This part carries a die bonder's tipping tool head and links it to the post by which the hand control leads it. With the origin under the head's tipping axis on the tool's centreline (x right, y back), two bearing cheeks stand on its top face with M3 threads at (±13.8, ±7), an upright slide plate with M3 threads at (±8, 47), and a contact board from x = -6 to 8.5 with M3 screws at (-1, -19) and (-1, 29); a spring rod and a stop screw, both M3, stand at (16.5, -18) and (-10, 17), a hose clip's M4 screw at (33, 0), and the 10 mm post hangs below at (52.2, -12.5) on an M4 screw. Screw heads of the slide underneath come within 6.3 mm of the top face, and the post can tip with 240 N x 33 mm = 7.9 N m when the hand pushes against a stop; 100 a year, indoors.

Everything on the head is placed from one flat face, so the support is a single plate, milled from 6061 with all its holes.

The post's tipping load and the room below fix the thickness. Through the post's hole about 9 mm of width is left, and at 5 mm thick 7.9 N m gives 7900 x 6 / (9 x 5²) = 210 MPa, against a yield of 276. At 4 mm it would be 330 MPa. With 5 mm, 1.3 mm stays free above the screw heads of the slide underneath, so the screws for cheeks and slide plate are countersunk into the underside.

The outline follows the loads. A narrow nose lies under the contact board, and a wing reaches out to the post and widens towards the body. A neck 26 mm wide runs back to the slide plate. Spring rod, stop screw, contact board and clip have threads in the plate itself.

The part in CadQuery (millimetres):

```python
"""Tool support. Its nose carries the contact board, and its wing takes the ball joint's post and the vacuum hose's clip.

x = 0 is the tool's centreline, the head's tipping axis lies over y = 73 (ROCK_Y), and z = 0 is the underside.
"""

import math
import cadquery as cq

SIDES = (-1, 1)
CLEAR = {2: 2.4, 3: 3.4, 4: 4.5, 5: 5.5}  # clearance holes
SUNK_HEAD = 6.72  # ISO 10642 M3
BEARING_683 = {"bore": 3, "inner_ring": 4.3, "outside": 7, "width": 3, "flange": 8.1, "flange_t": 0.8}
WAY_HEIGHT = 10
WAY_EDGE = 1
CENTRE_X = -6.5  # the tool's centreline in the machine's x, in which the hand control's places below are given
RATIO = 8  # the hand control is a pantograph: the hand moves eight times as far as the post
KING = cq.Vector(30, 82, 50)  # the pantograph's fixed point, where pitch and swing axes cross
MAIN_LENGTH = 168
LEVER_LENGTH = 224
MAIN_HEADING = 17
LEVER_HEADING = -99
HAND_BALL_Z = 57
MAIN_WAY, LEVER_WAY = (cq.Vector(math.cos(math.radians(turn)), math.sin(math.radians(turn)), 0)
                       for turn in (MAIN_HEADING, LEVER_HEADING))
ELBOW = cq.Vector(KING.x, KING.y, 0) + MAIN_WAY * MAIN_LENGTH  # the hand lever's pivot
TIE_LENGTH = MAIN_LENGTH - MAIN_LENGTH / RATIO
KNEE = ELBOW - MAIN_WAY * TIE_LENGTH  # the short link's pivot
JOINT = KNEE + LEVER_WAY * (LEVER_LENGTH / RATIO) + cq.Vector(0, 0, KING.z + (HAND_BALL_Z - KING.z) / RATIO)  # the ball joint
JOINT_POST_D = 10
UPRIGHT_Y = (133, 142)
Z_WAY_Y = UPRIGHT_Y[0] + WAY_EDGE
Z_PLATE_Y = (Z_WAY_Y - WAY_HEIGHT - 8, Z_WAY_Y - WAY_HEIGHT)
Z_PLATE_SCREW_HALF = 8
SUPPORT_T = 5
SUPPORT_FRONT = 28
SUPPORT_HALF = 19
SUPPORT_WIDE_Y = (60, 88)
SUPPORT_NECK = (13, 96)
CONTACT_BOARD_X = (-6, 8.5)
CONTACT_BOARD_SCREWS = [(-1, 54), (-1, 102)]
ROCK_Y = 73
ROCKER_HALF = 9
SHIM_T = 0.5
CHEEK_T = 7
CHEEK_SCREW_HALF = 7
CHEEK_X = ROCKER_HALF + SHIM_T + BEARING_683["flange_t"]
FORCE_AT = (16.5, 55)
HEEL_AT = (-10, 90)
SUPPORT_CLIP_X = 33


def plan(points, height):
    """A plate through corners (x, y), or (x, y, radius) where they are round."""
    plate = cq.Workplane("XY").polyline([p[:2] for p in points]).close().extrude(height)
    for x, y, radius in (p for p in points if len(p) == 3):
        plate = plate.edges(cq.selectors.NearestToPointSelector((x, y, height / 2))).fillet(radius)
    return plate


SUPPORT_SCREWS = [*[(side * (CHEEK_X + CHEEK_T / 2), ROCK_Y + end * CHEEK_SCREW_HALF) for side in SIDES for end in SIDES],
                  *[(side * Z_PLATE_SCREW_HALF, sum(Z_PLATE_Y) / 2) for side in SIDES]]

(left, right), (shoulder, hip), (neck, neck_y), back = CONTACT_BOARD_X, SUPPORT_WIDE_Y, SUPPORT_NECK, Z_PLATE_Y[1]
post, pad = JOINT.x - CENTRE_X, JOINT_POST_D / 2
front = FORCE_AT[1] - pad
wing = [(SUPPORT_HALF, front, 4), (SUPPORT_HALF + pad, JOINT.y - pad, 4), (post + pad, JOINT.y - pad, 4), (post + pad, JOINT.y + pad, 4)]
support = plan([(left, SUPPORT_FRONT, 1.5), (right, SUPPORT_FRONT, 1.5), (right, front, 4), *wing, (neck, neck_y, 6), (neck, back),
                (-neck, back), (-neck, neck_y, 6), (-SUPPORT_HALF, hip, 6), (-SUPPORT_HALF, shoulder, 6), (left, front, 4)], SUPPORT_T)

# the screws' heads sink into the underside, where the workplane's y runs backwards
underside = cq.Workplane(cq.Plane(origin=(0, 0, 0), xDir=(1, 0, 0), normal=(0, 0, -1)))
support = (
    support.copyWorkplane(underside)
    .pushPoints([(x, -y) for x, y in SUPPORT_SCREWS])
    .cskHole(CLEAR[3], SUNK_HEAD, 90)
)

top = cq.Workplane("XY", origin=(0, 0, SUPPORT_T))
support = (
    support.copyWorkplane(top)
    .pushPoints([*CONTACT_BOARD_SCREWS, HEEL_AT, FORCE_AT]).hole(3)
    .copyWorkplane(top)
    .pushPoints([(SUPPORT_CLIP_X, ROCK_Y)]).hole(4)
    .copyWorkplane(top)
    .pushPoints([(post, JOINT.y)]).hole(CLEAR[4])
)

result = support
```
